Two hooks latch a mould carrier's lid and must swing as one. Design the member that joins them and takes the drive.

Datum is the hooks' common pivot axis, at the carrier's centre plane. The hooks are 20 mm thick and 42 mm wide, centred 170 mm to each side, with flat tops 83 mm above the axis. In the middle stands a 12 mm lug for an air cylinder. The lug's pin is 129 mm above the axis and 12 mm in front of it, and its lower end needs a flat seat about 26 mm below the pin.

The cylinder pushes with up to 1,180 N, forward and 15 degrees upward, and pulls back with less. It does both in each of 40,000 cycles a year. We build 120 carriers a year, with one of these in each.

Pushed in the middle and held at both ends, this is a beam with a 340 mm span. I lay a 42 x 20 mm flat across the hooks' tops. It is as wide as they are, and its 360 mm length ends flush with their outer faces. Its 20 mm thickness puts the top 26 mm below the cylinder's pin, where the lug needs its seat.

The forward part of the push, 1,140 N, bends the bar across its 42 mm: 97 N m over 5,880 mm³, or 16 MPa. The upward part, 305 N, adds 9 MPa. The solid section also passes the lug's twist to both hooks.

S235 is ample. The bar is sawn square and welded, without holes.

The part in build123d (millimetres):

```python
"""Cross bar, along X with Z up. The origin is its middle, 93 mm above the hooks' pivot axis."""

import math
from build123d import *

def tan(degrees):
    return math.tan(math.radians(degrees))


CATCH_Y = 170
HOOK_W = 42
HOOK_T = 20
CROSS_BAR_L = 2 * CATCH_Y + HOOK_T
CROSS_BAR_T = 20
w = HOOK_W
h = CROSS_BAR_T
start = -CROSS_BAR_L / 2
end = CROSS_BAR_L / 2
wall = 0
r = 0
mitres = (0, 0)

first, last = (tan(m) * w for m in mitres)
with BuildPart() as bar:
    with BuildSketch(Plane.YZ.offset(start - w)):
        if wall:
            RectangleRounded(w, h, r)
            RectangleRounded(w - 2 * wall, h - 2 * wall, r - wall, mode=Mode.SUBTRACT)
        else:
            Rectangle(w, h)
    extrude(amount=end - start + 2 * w)
    with BuildSketch():
        Polygon((start - first, -w), (end - last, -w), (end + last, w), (start + first, w), align=None)
    extrude(amount=h, both=True, mode=Mode.INTERSECT)

result = bar.part
```
